- A robot column stands on a 20 mm aluminium plate that closes the top of a cabinet. Its pedestal passes up to 1,500 N m of tilt into the plate. One beam on each side of the pedestal must stiffen the plate from below.
- Datum: the plate's underside, at its centre line. M8 screws come down through the plate at 110 and 300 mm to each side.
- The cabinet's side rails leave 720 mm between them.
- A gear case takes the space between the two beams, and an upright backplate crosses under both. Its notches let each beam be 44 mm wide at most.
- Height available below the plate: 84 mm, to the floor of those notches.
- Dry cabinet interior; 400 beams a year.

Depth is worth more than width here, so a 40 × 80 mm section stands on edge under the plate. Upright, it is roughly four times as stiff as the same section laid flat, and it keeps within the backplate's notches, 2 mm clear at each side and 4 mm below.

It is a slotted frame profile in 6063-T6. The slot in its top edge takes M8 nuts, which slide to wherever the plate's screws come down. The beam therefore needs no drilling or tapping: it is sawn to length and anodised.

At 718 mm it leaves 1 mm to each side rail, so it drops in without fitting. It isn't joined to those rails. The four screws pull it against the plate, and the two bend together. The outer pair sits 59 mm from the ends, so nearly the whole length works.

The part in CadQuery (millimetres):

```python
"""Cross rail: its length lies along Z and its depth along Y.

The origin is at the middle of the beam, 40 mm below the plate's underside; either narrow edge may face up.
"""

import cadquery as cq

CAB_Y = 400
CELL, SLOT_W, SLOT_LIP, SLOT_ROOM, SLOT_DEPTH, PORT_D = 40, 8.2, 4, 20, 12, 6.8
CROSS_RAIL_L = 2 * (CAB_Y - CELL - 1)
SIDES = (-1, 1)


def mirrored(half):
    """A section that is symmetric about its second axis, from its right half."""
    return [*half, *((-u, v) for u, v in reversed(half))]


length = CROSS_RAIL_L

slot = (
    cq.Workplane("XY")
    .polyline(mirrored([(SLOT_W / 2, CELL / 2 + 1), (SLOT_W / 2, CELL / 2 - SLOT_LIP), (SLOT_ROOM / 2, CELL / 2 - SLOT_LIP), (SLOT_ROOM / 2, CELL / 2 - 7), (5, CELL / 2 - SLOT_DEPTH)]))
    .close()
    .extrude(length / 2, both=True)
)
hollow = (
    cq.Workplane("XY")
    .polyline(mirrored([(6, -13), (14, -7.5), (17.5, -7.5), (17.5, 7.5), (14, 7.5), (6, 13)]))
    .close()
    .extrude(length / 2, both=True)
)
ports = (
    cq.Workplane("XY")
    .pushPoints([(0, s * CELL / 2) for s in SIDES])
    .circle(PORT_D / 2)
    .extrude(length / 2, both=True)
)
corners = (
    cq.Workplane("XY")
    .pushPoints([(15 * i, s * (CELL / 2 + 15)) for s in SIDES for i in SIDES])
    .rect(6, 6)
    .extrude(length / 2, both=True)
)

part = (
    cq.Workplane("XY")
    .box(CELL, 2 * CELL, length)
    .edges("|Z")
    .fillet(2)
    .cut(hollow)
    .cut(ports)
    .cut(corners)
)
for s in SIDES:
    for a in (0, 180, 90 * s):
        part = part.cut(slot.rotate((0, 0, 0), (0, 0, 1), a - 90).translate((0, s * CELL / 2, 0)))

result = part
```
